Background: the frame of a robot cell rests on levelling feet. Each foot is screwed into a flat 12 mm strap that sticks out from under a 100 mm square tube. This piece stiffens that overhang against the tube's side.

Requirements:
- Datum is the corner where the tube's outer face meets the strap's top. The strap runs 95 mm out from there and is 100 mm wide.
- The tube's face is 100 mm high, but its corners are rounded at 8 mm, top and bottom.
- The foot's centre is 50 mm out. Its nut and a spanner need the middle of the strap, so this piece stands 38 mm to the side.
- The foot pushes up with 3 kN at worst.
- The frame is a painted weldment; people reach around this piece when they level the cell.
- Quantity: 7,000 a year.

With 7,000 a year, this should be one flat cut with no second operation except tumbling, which takes the sharp edges off for hands and paint. I laser-cut it from 10 mm S235.

Both legs are 88 mm. Up the tube, that ends 4 mm below the start of the rounded corner, so the weld's upper end lies on flat steel. Along the strap, it leaves 7 mm at the end for the weld to run round.

At the tube the plate alone would carry 3,000 N x 50 mm over 10 x 88² / 6 = 12,900 mm³, which is 12 MPa. The outer corner therefore does little and is cut off on a slope, from 12 mm wide at the top to 22 mm high at the outer end. These blunt ends give the welds something to finish on, where a sharp point would burn away.

The model, in OpenSCAD:

```openscad
// Gusset.

$fn = 96;

GUSSET_T = 10;
GUSSET = 88;

corners = [[0, 0], [GUSSET, 0], [GUSSET, 22], [12, GUSSET], [0, GUSSET]];

linear_extrude(GUSSET_T)
    polygon(corners);
```
